Inside an electric cylinder one plate joins the barrel, the geared motor and the belt case. Origin: the ball screw's axis on the plate's underside; x runs toward the motor.

- Above, on the axis: a bearing pair 35 mm across, its lower face at z = 12 mm, and a 65 mm square block standing at z = 16 mm. Four M8 screws on a 46.5 mm square pass up through block and plate.
- Reducer at x = 92 mm, z = 16 mm: pilot 60 × 3 mm, four M6 threads on a 70 mm circle, hardened washers 12 × 1.6 mm under their screws' heads, 34 mm pulley hub passing down. It must slide 3 mm along x.
- Below: a case up to x = 50 mm, open 64 mm wide under the axis, with M6 threads at x = −34 and 43, y = ±38 mm, and 5 mm dowels at x = 6, y = ±38 mm. A cover beyond it takes M6 screws at x = 115, y = ±36 mm.
- A cable clamp bolts to the end face at x = 148 mm, with M5 at y = ±33 mm.
- Leg load 6.7 kN, drive peak 11.5 kN.
- 180 a year.

Bearing seat, reducer slots and dowel holes must keep their places to each other, so all are cut in one milled plate of 6061-T6, 192 × 88 × 16 mm.

The bearing sinks 4 mm into the top and rests on a ledge round a 29 mm hole. At the drive's peak that ledge carries 11.5 kN / 301 mm² = 38 MPa. The plate also bridges the case's 64 mm opening. Taken as a beam 59 mm wide, which is what the case's length leaves beside the bearing, it sees 11.5 kN × 64 mm / 4 / 2,517 mm³ = 73 MPa when the drive pushes at its peak against a blocked table. 6061-T6 yields at about 240 MPa.

Everything that belongs to the reducer is a slot with 3 mm of travel: a 60.2 mm recess for the pilot, a 37 mm way for the hub and four 6.6 mm screw slots. Their seats are sunk 8 mm from below, so the screws can be reached from the belt's side.

The block's M8 heads are sunk 8.5 mm from below, clear of the belt. The case's screws enter from above, just outside the block. The cover and the clamp find their threads in the plate itself.

The part in build123d (millimetres):

```python
"""Belt plate."""

import math
from build123d import *

CASE_X = (-44, 148)
CASE_W = 88
CASE_CORNER = 3
CASE_SCREWS = [(x, y) for x in (-34, 43) for y in (-38, 38)]
COVER_SCREWS = [(115, -36), (115, 36)]  # M6 from below
CASE_DOWELS, DOWEL_D, DOWEL_L = [(6, -38), (6, 38)], 5, 16
PLATE_T = 16
MOTOR_X, BELT_SLIDE = 92, 3  # between the pulleys; travel that tightens the belt
SMALL_BEARING = (15, 35, 11)  # 7202: bore, outside, width
BEARING_SUNK, BEARING_LAND = 4, 29  # the pair stands in the belt plate and pilots the block
TIE = 46.5
TIES = [(x * TIE / 2, y * TIE / 2) for x in (-1, 1) for y in (-1, 1)]
PULLEY_HUB = 34
GEAR_PILOT = 60
GEAR_PCD = 70
GEAR_SEAT = (13, 8)
CLAMP_THREAD = 11
CLAMP_SCREW_YS = (-33, 33)  # M5
CLEAR = {3: 3.4, 4: 4.5, 5: 5.5, 6: 6.6, 8: 9}
PITCH = {3: 0.5, 4: 0.7, 5: 0.8, 6: 1, 8: 1.25, 10: 1.5}
COUNTERBORE = {6: (11, 6.5), 8: (14, 8.5)}
FLIP = Rot(180, 0, 0)


def tan(degrees):
    return math.tan(math.radians(degrees))


def swung(x, y, degrees):
    c, s = math.cos(math.radians(degrees)), math.sin(math.radians(degrees))
    return x * c - y * s, x * s + y * c


def circle_of(d, count, start=0):
    return [swung(d / 2, 0, start + 360 * k / count) for k in range(count)]


def half_section(points):
    """The sketch of a turned shape, from (diameter, z)."""
    with BuildSketch(Plane.XZ) as section:
        Polygon(*[(d / 2, z) for d, z in points], align=None)
    return section.sketch


def core(m):
    return round(m - PITCH[m] + 0.01, 1)


def blind_thread(m, deep):
    """A tapped hole down from z = 0, drilled three pitches deeper."""
    end = deep + 3 * PITCH[m]
    with BuildPart() as hole:
        revolve(half_section([(0, 0), (m, 0), (m, -deep), (core(m), -deep), (core(m), -end), (0, -end - core(m) / 2 / tan(70))]), Axis.Z)
    return hole.part


def lead_in(d, size=0.5):
    """A chamfer for the mouth of a bore that runs down from z = 0."""
    with BuildPart() as mouth:
        revolve(half_section([(0, 0), (d + 2 * size, 0), (d - 2 * size, -2 * size), (0, -2 * size)]), Axis.Z)
    return mouth.part


def case_outline(span):
    with BuildSketch() as outline:
        with Locations((sum(span) / 2, 0)):
            RectangleRounded(span[1] - span[0], CASE_W, CASE_CORNER)
    return outline.sketch


def dowel_hole(d, deep):
    """Reamed to deep, in a drilled hole 2 deeper."""
    drill = DOWEL_D - 0.2
    with BuildPart() as hole:
        revolve(half_section([(0, 0), (d + 0.6, 0), (d, -0.3), (d, -deep), (drill, -deep), (drill, -deep - 2), (0, -deep - 2 - drill / 2 / tan(70))]), Axis.Z)
    return hole.part


GEAR_HOLES = circle_of(GEAR_PCD, 4)  # one between the belt's runs, and three outside them
GEAR_SCREWS = [(MOTOR_X + x, y) for x, y in GEAR_HOLES]
GEAR_RECESS, GEAR_WAY = 3.5, PULLEY_HUB + 3

with BuildPart() as plate:
    extrude(case_outline(CASE_X), amount=PLATE_T)
    chamfer(plate.edges().group_by(Axis.Z)[0] + plate.edges().group_by(Axis.Z)[-1], 0.5)
    with Locations((0, 0, PLATE_T)):
        CounterBoreHole(BEARING_LAND / 2, SMALL_BEARING[1] / 2, BEARING_SUNK)
        add(lead_in(SMALL_BEARING[1]), mode=Mode.SUBTRACT)
    for places, width, z0, z1 in (([(MOTOR_X, 0)], GEAR_PILOT + 0.2, PLATE_T - GEAR_RECESS, PLATE_T), ([(MOTOR_X, 0)], GEAR_WAY, 0, PLATE_T),
                                  (GEAR_SCREWS, CLEAR[6], 0, PLATE_T), (GEAR_SCREWS, GEAR_SEAT[0], 0, GEAR_SEAT[1])):
        with BuildSketch(Plane.XY.offset(z0)):  # the reducer slides in these to tighten the belt
            with Locations(*places):
                SlotCenterToCenter(BELT_SLIDE, width)
        extrude(amount=z1 - z0, mode=Mode.SUBTRACT)
    with Locations(*[Pos(p) * FLIP for p in TIES]):
        CounterBoreHole(CLEAR[8] / 2, COUNTERBORE[8][0] / 2, COUNTERBORE[8][1])
    with Locations(*CASE_SCREWS):
        Hole(CLEAR[6] / 2)
    with Locations(*COVER_SCREWS):
        Hole(3)  # M6
    with Locations(*[Pos(CASE_X[1], y, PLATE_T / 2) * Rot(0, 90, 0) for y in CLAMP_SCREW_YS]):
        add(blind_thread(5, CLAMP_THREAD), mode=Mode.SUBTRACT)
    with Locations(*[Pos(p) * FLIP for p in CASE_DOWELS]):
        add(dowel_hole(DOWEL_D - 0.02, DOWEL_L / 2), mode=Mode.SUBTRACT)

result = plate.part
```
